The back half of a closed centrifugal impeller, with its vanes. Datum: the rear face of its metal hub, z = 0, negative towards the inlet.

- Hub: stainless, 22 mm across, z = −20 to 0, knurled, with a groove 20.5 mm across at z = −8.5 to −6.5. A nut and a shaft shoulder clamp its two ends.
- Shroud, in PA6-GF30: its inner face runs from radius 23.5 at z = −27.5 to radius 70 at z = −20.5. It has six grooves, 1.6 wide and 1.3 deep, along arcs through radius 30 at 0°, 49 at −48° and 67.5 at −82°. A 2.5 mm hole lies on each arc at radius 49.
- Fixed wall behind: z = −7 from radius 44 outwards; inside that it is recessed, past z = 0, for the hub and the shaft seal. Casing: radius 73.
- 18 N m, 5,600 rpm, in water and fertiliser at up to 60 °C.
- 4,000 pieces a year.

Six curved vanes would be slow to machine, and at this volume a mould pays. Glass-filled nylon PA6-GF30 matches the shroud, so the two can be welded by ultrasound. The disc is moulded round the hub and fills its groove. Over the 16 mm long sleeve, 18 N m shears the joint at only about 1.5 MPa. The sleeve stops short of both hub ends, so the nut clamps steel and not nylon.

The disc is 3 mm thick and 140 mm across, with 3.5 mm to the wall behind. The vanes are 3.6 mm thick at the root, with 1° of draft and 1.5 mm root fillets.

Each vane carries a tongue 1.9 mm wide, 0.3 mm wider than its groove. That excess melts in welding and runs into the groove's floor, which is 0.2 mm deeper than the tongue is high. Six 2.4 mm pegs enter the shroud's holes first and locate it.

CAD program (FreeCAD, mm):

```python
"""Impeller disc. As moulded: in welding, the flanks of each vane's tongue melt, and fill the floor of its groove in the shroud."""

import FreeCAD as App
import Part
from FreeCAD import Vector
from math import cos, hypot, radians, sin, tan

RING_Z = -51
HUB_D = 22
IMPELLER_R, EYE_R, SKIN, DISC_Z, TIP_Z, EYE_Z = 70, 23.5, 3, -13.5, -20.5, -27.5
VANES, VANE_T, VANE, PEG_D = 6, 3.6, [(30, 0), (49, -48), (67.5, -82)], 2.4  # radius and angle along a vane
VANE_ROOT_R = SKIN / 2
BAND_Z = RING_Z + 1
WELD_TONGUE = (1.9, 1.1)


def polar(r, angle):
    return r * cos(radians(angle)), r * sin(radians(angle))


def turned(*corners):
    """A round body from its half section in (radius, z) or (radius, z, corner radius), from a sharp corner on."""
    points = [Vector(c[0], 0, c[1]) for c in corners]
    edges, at = [], points[0]
    for i in range(1, len(corners)):
        p = points[i]
        if len(corners[i]) == 3:
            r = corners[i][2]
            u = (points[i - 1] - p).normalize()
            v = (points[(i + 1) % len(points)] - p).normalize()
            half = u.getAngle(v) / 2
            reach = r / tan(half)
            middle = p + (u + v).normalize() * (r / sin(half) - r)
            edges.append(Part.makeLine(at, p + u * reach))
            edges.append(Part.Arc(p + u * reach, middle, p + v * reach).toShape())
            at = p + v * reach
        else:
            edges.append(Part.makeLine(at, p))
            at = p
    edges.append(Part.makeLine(at, points[0]))
    return Part.Face(Part.Wire(edges)).revolve(Vector(0, 0, 0), Vector(0, 0, 1), 360)


def solid(*corners):
    """The same, filled to the axis."""
    return turned((0, corners[0][1]), *corners, (0, corners[-1][1]))


HUB_GROOVE = (HUB_D - 1.5, -8.5, 2)


def slot(width, z):
    """The outline of a vane at height z, with round ends."""
    start, middle, end = [Vector(*polar(*v), z) for v in VANE]
    spine = Part.Arc(start, middle, end).toShape()
    circle = spine.Curve
    r = width / 2

    def beside(p, d):
        return p + (p - circle.Center) * (d / circle.Radius)

    head = start - spine.tangentAt(spine.FirstParameter) * r
    tail = end + spine.tangentAt(spine.LastParameter) * r
    return Part.Wire([
        Part.Arc(beside(start, r), beside(middle, r), beside(end, r)).toShape(),
        Part.Arc(beside(end, r), tail, beside(end, -r)).toShape(),
        Part.Arc(beside(end, -r), beside(middle, -r), beside(start, -r)).toShape(),
        Part.Arc(beside(start, -r), head, beside(start, r)).toShape(),
    ])


def vane(width, rise=0, taper=0):
    """A curved wall from the disc to that much beyond the shroud's inside."""
    end_z = EYE_Z - rise
    end_width = width - 2 * (DISC_Z - end_z) * tan(radians(taper))
    wall = Part.makeLoft([slot(width, DISC_Z), slot(end_width, end_z)], True, True)
    return wall.common(solid((EYE_R, EYE_Z - rise), (IMPELLER_R, TIP_Z - rise), (IMPELLER_R, 0)))


# pegs locate the shroud for welding
peg = Part.makeCylinder(PEG_D / 2, 4, Vector(*polar(*VANE[1]), TIP_Z - 1.5 - 4))
blade = vane(VANE_T, taper=1).multiFuse([vane(*WELD_TONGUE), peg]).removeSplitter()
blades = [blade.rotated(Vector(0, 0, 0), Vector(0, 0, 1), i * 360 / VANES) for i in range(VANES)]

hub, back, over = HUB_D / 2, DISC_Z + SKIN, IMPELLER_R + VANE_ROOT_R
groove_r, groove_z, groove_top = HUB_GROOVE[0] / 2, HUB_GROOVE[1], HUB_GROOVE[1] + HUB_GROOVE[2]
disc = turned((hub, -19), (hub + 2.8, -19, 1), (hub + 3, DISC_Z, 1.5), (over, DISC_Z), (over, back), (VANE[0][0], back), (hub + 3, back + 1.5, 1.5),
              (hub + 2.8, -3, 1), (hub, -3), (hub, groove_top), (groove_r, groove_top), (groove_r, groove_z), (hub, groove_z))
body = disc.multiFuse(blades).removeSplitter()

floor = [e for e in body.Edges if abs(e.CenterOfMass.z - DISC_Z) < 0.01]
body = body.makeFillet(VANE_ROOT_R, [e for e in floor if EYE_R < hypot(e.CenterOfMass.x, e.CenterOfMass.y) < IMPELLER_R])
# the vanes' root fillets run out at the rim
result = body.common(Part.makeCylinder(IMPELLER_R, -BAND_Z, Vector(0, 0, BAND_Z)))
Part.show(result)
```
